In a CNC router, each guide rail sits on a steel tube that is bolted down to the stand at three points. Design the piece that sets the tube's height at each point.

Datum is the vertical axis of the M8 bolt. The tube above is 63.5 wide, centred on the bolt, with 4.2 corner radii. The stand's rail below is 76.2 wide and reaches 57 outward and 19 inward from the bolt. There is open space inward of both.

The fitter tries different heights until the rail is straight, with the bolt loosened but still in place. The piece carries up to 900 N from the gantry besides the bolt's clamping force. It must also conduct between tube and stand, for earthing. Yearly need: 360.

Trying heights with the bolt in place calls for a slotted plate that slides in from the side. The slot is 9 wide for the M8 and opens outward, so the shim is pushed in and drawn out from the free inner side.

The plate is 50 along the tube and 70 across it. It reaches 40 inward from the bolt, 8 past the tube's flank, which leaves an edge to grip. Where tube and rail overlap, about 1,900 mm² carries the load: 900 N makes less than 0.5 MPa.

It is laser-cut from DC01 sheet, 1.21 thick. Cold-rolled sheet is even in thickness, and that is what sets the height. The steel is blackened, not painted, because paint would insulate the joint and creep under the bolt.

With this plate alone, the fitter could change the height only in steps of 1.21, far too coarse to get a rail straight. So the same outline is also cut from bare steel shim stock of 0.05, 0.1, 0.2 and 0.4, to lie on this plate at the low points. Together these raise the tube by up to 0.75 in steps of 0.05. One of each comes with every plate, 360 of each a year. The model draws the plate; for the thinner ones only its thickness t changes.

The model, in CadQuery:

```python
"""Rail shim."""

import cadquery as cq

THIN = 1.21
CLEAR = {3: 3.4, 4: 4.5, 5: 5.5, 6: 6.6, 8: 9, 16: 17.5}
RAIL_SHIM = (50, 70)
RAIL_SHIM_AT = 5
size = RAIL_SHIM
offset = RAIL_SHIM_AT
t = THIN  # 0.05, 0.1, 0.2 and 0.4 for the shims that lie on this plate
bolts = [0]

slots = (
    cq.Workplane("XY")
    .pushPoints([(x, -size[1] / 2) for x in bolts])
    .slot2D(size[1] + CLEAR[8], CLEAR[8], 90)
    .extrude(t)
)

plate = (
    cq.Workplane("XY", origin=(0, offset, 0))
    .box(*size, t, centered=(True, True, False))
    .edges("|Z")
    .fillet(4)
    .cut(slots)
)

result = plate
```
